- Joins a robot's camera head to its pan bearings and turns with it, endlessly.
- Datum: pan axis at the head's base face, z up.
- Head: 80 mm bore; six M5 holes at radius 56 (0, 45, 135, 180, 225, 315°). A gear carrier sits at z 10.
- Screws passing up into the head: two M5 at (±14, −62.1), two M4 at (±10, 48).
- Bearings: matched pair, outer rings 68 mm, z −26 to 4. A cap, 90 mm across, clamps them from below with six M4 on a 79 mm circle; its face stands at z −29.1, 0.1 mm short of this part, and sealant fills the gap.
- A gear hub of 44 mm diameter stands still inside, from z 4 up.
- Fixed neck: cup of 144 mm bore, rim at z −8.
- Load: 14 kg head, 23 N m at motor stall.
- Rain, −10 to 60 °C. 200 a year.

The bearings must sit square, so the bearing seat and its shoulder are turned in one chucking from 6061 bar, then the holes are drilled and tapped.

The seat is 0.02 mm under size for a press fit. At 60 °C aluminium outgrows the steel rings by about 0.03 mm, so the fit alone would let go. A shoulder above the rings, bored 60 mm, gives the cap something to clamp them against. It also clears the 44 mm gear hub.

The body is 90 mm across, and its 11 mm wall has room for the cap's M4 threads. A flange of 150 mm, 7 thick, carries the head's screws. It overlaps the neck's cup by 3 mm all round and runs 1 mm above the rim, so only a narrow gap is left for rain. The 80 mm pilot ends at z 9.5, just under the gear carrier.

The model, in OpenSCAD:

```openscad
// Pan hub. Its shoulder stands on the outer rings, which are pressed in from below.
// Heights are over the floor that the robot stands on: the head's base face, z 0 in the brief, is z 711 here.

$fn = 96;
eps = 0.01;

PITCH_M4 = 0.7;  // ISO 261 thread
CLEAR_M4 = 4.5;  // ISO 273 clearance holes
CLEAR_M5 = 5.5;
PRESS = 0.02;  // what a pressed seat is under size

function grid(xs, ys) = [for (x = xs, y = ys) [x, y]];
function both(value) = [-value, value];
function polar(r, angles) = [for (a = angles) [r * cos(a), r * sin(a)]];

PAN_BEARING = [40, 68, 15];
PAN_BEARING_Z = 685;
PAN_WHEEL_Z = PAN_BEARING_Z + 2 * PAN_BEARING[2];
PAN_HUB_D = 80;
PAN_HUB_FLANGE = 150;
PAN_HUB_FOOT = 682;
SEAM_Z = 704;
PAN_CAP_D = 90;
PAN_SHOULDER = 60;
PAN_CAP_SCREWS = polar(39.5, [15:60:359]);
PAN_HUB_SCREWS = polar(56, [0, 45, 135, 180, 225, 315]);
TILT_Z = 821;
HEAD_BASE = -110;
HEAD_FLOOR = -100;
READER_R = 48;
READER_HOLES = both(10);
MODULE = 1.25;
WHEEL_TEETH = 60;
WORM_D = 15;
LEAD_ANGLE = asin(MODULE / WORM_D);
WORM_LEAD = PI * MODULE / cos(LEAD_ANGLE);
WHEEL_PITCH_R = WHEEL_TEETH * WORM_LEAD / (2 * PI);
CENTRES = WHEEL_PITCH_R + WORM_D / 2;
CARRIER_SCREW_X = 17;
CARRIER_SCREWS = both(14);

PAN_CARRIER_SCREWS = grid(CARRIER_SCREWS, [-CENTRES - CARRIER_SCREW_X]);
PAN_READER_SCREWS = grid(READER_HOLES, [READER_R]);

bore = (PAN_BEARING[1] - PRESS) / 2;
shoulder = PAN_SHOULDER / 2;
out = PAN_CAP_D / 2;
flange = PAN_HUB_FLANGE / 2;
base = TILT_Z + HEAD_BASE;
top = TILT_Z + HEAD_FLOOR - 0.5;  // the pilot ends under the worm carrier
pilot = PAN_HUB_D / 2 - 0.02;

// The half section (radius, z)
inside = [
    [shoulder + 0.5, top],
    [shoulder, top - 0.5],
    [shoulder, PAN_WHEEL_Z],
    [bore, PAN_WHEEL_Z],
    [bore, PAN_HUB_FOOT + 0.5],
    [bore + 0.5, PAN_HUB_FOOT]
];
outside = [
    [out - 0.5, PAN_HUB_FOOT],
    [out, PAN_HUB_FOOT + 0.5],
    [out, SEAM_Z],
    [flange - 0.5, SEAM_Z],
    [flange, SEAM_Z + 0.5],
    [flange, base],
    [pilot, base],
    [pilot, top - 0.5],
    [pilot - 0.5, top]
];

// Through holes in the flange
module drill(points, d) {
    for (p = points)
        translate([p[0], p[1], SEAM_Z - eps])
            cylinder(d = d, h = base - SEAM_Z + 2 * eps);
}

// A tapped hole, upwards from z 0, over its drilled core, which ends in the drill's point.
module tap(d, pitch, depth) {
    core = d - pitch;
    deep = depth + 2 * pitch;
    rotate_extrude()
        polygon([
            [0, -eps],
            [d / 2, -eps],
            [d / 2, depth],
            [core / 2, depth],
            [core / 2, deep],
            [0, deep + 0.3 * core]
        ]);
}

difference() {
    rotate_extrude($fn = 288)
        polygon(concat(inside, outside));
    drill(concat(PAN_HUB_SCREWS, PAN_CARRIER_SCREWS), CLEAR_M5);
    drill(PAN_READER_SCREWS, CLEAR_M4);
    for (p = PAN_CAP_SCREWS)
        translate([p[0], p[1], PAN_HUB_FOOT])
            tap(4, PITCH_M4, 10);
}
```
